If a laser cutter's gantry overruns its travel, a hydraulic shock absorber at each end of both ways stops it. Design the post that holds one absorber. Measure z from the top of the rail beam on which the post stands, and x outward from the side of the machined way pad beside it (mm).
- Absorber: thread M25 x 1.5, 25 long, with a lock nut 30 across flats. Its axis lies along the way at x 17.5, z 24.
- The way pad is 18 high; the rail beam ends at x 39, and its corner is rounded to a radius of 9, so that its flat top ends at x 30.
- The gantry's foot plate passes over the post at z 48.
- Worst stop: 160 J over a stroke of 25, so 160 / 0.025 = 6.4 kN on average, along the axis.
- The post must not give way, as the gantry would then leave its rails.
- 800 a year.

A short, thick block takes this blow best. I saw it from bright S235 flat bar, tap it for the absorber and weld it to the rail beam and to the side of the way pad, so that both hold it. The lock nut's corners turn within 1.2 mm of the pad's upper edge, so on the nut's face the weld to the pad stops at z 10, and the weld along the foot is at most 5 mm high.

It is 35 mm wide, which puts the thread in its middle and leaves 5 mm of steel on each side. Its outer face is then 4 mm inside the rail beam's edge. It stands over the rounded corner there, and the weld fills a gap of 1.5 mm.

It is 25 mm thick along the way, so the absorber's whole thread is engaged. The height of 41.5 mm leaves 5 mm above the thread and 6.5 mm below the passing foot plate.

The force acts 24 mm above the foot. Without any help from the way pad the bending stress there is 6400 × 24 / (35 × 25²/6) = 42 N/mm². S235 of this thickness yields at 225, which leaves a margin for the absorber's peak force, which is above the average.

The model, in CadQuery:

```python
"""Buffer post. Stands on the rail beam, against the side of the way pad.

The origin lies on the absorber's axis, in the face that takes the lock nut: 24 above the rail beam and 17.5 out from the pad's side.
"""

import cadquery as cq

DECK_Z = 490
RAIL_BEAM_H = 90
WAY_Z = 598
Y_BUFFER_M = 25
BUFFER_T = 25
BUFFER_POST_W = 35
Y_BUFFER_Z = 6

POST_BOTTOM = DECK_Z + RAIL_BEAM_H - WAY_Z - Y_BUFFER_Z
POST_H = BUFFER_POST_W / 2 - POST_BOTTOM

result = (
    cq.Workplane("XY", origin=(0, BUFFER_T / 2, POST_BOTTOM))
    .box(BUFFER_POST_W, BUFFER_T, POST_H, centered=(True, True, False))
    .cut(cq.Workplane("XZ").circle(Y_BUFFER_M / 2).extrude(-BUFFER_T))  # M25 x 1.5
)
```
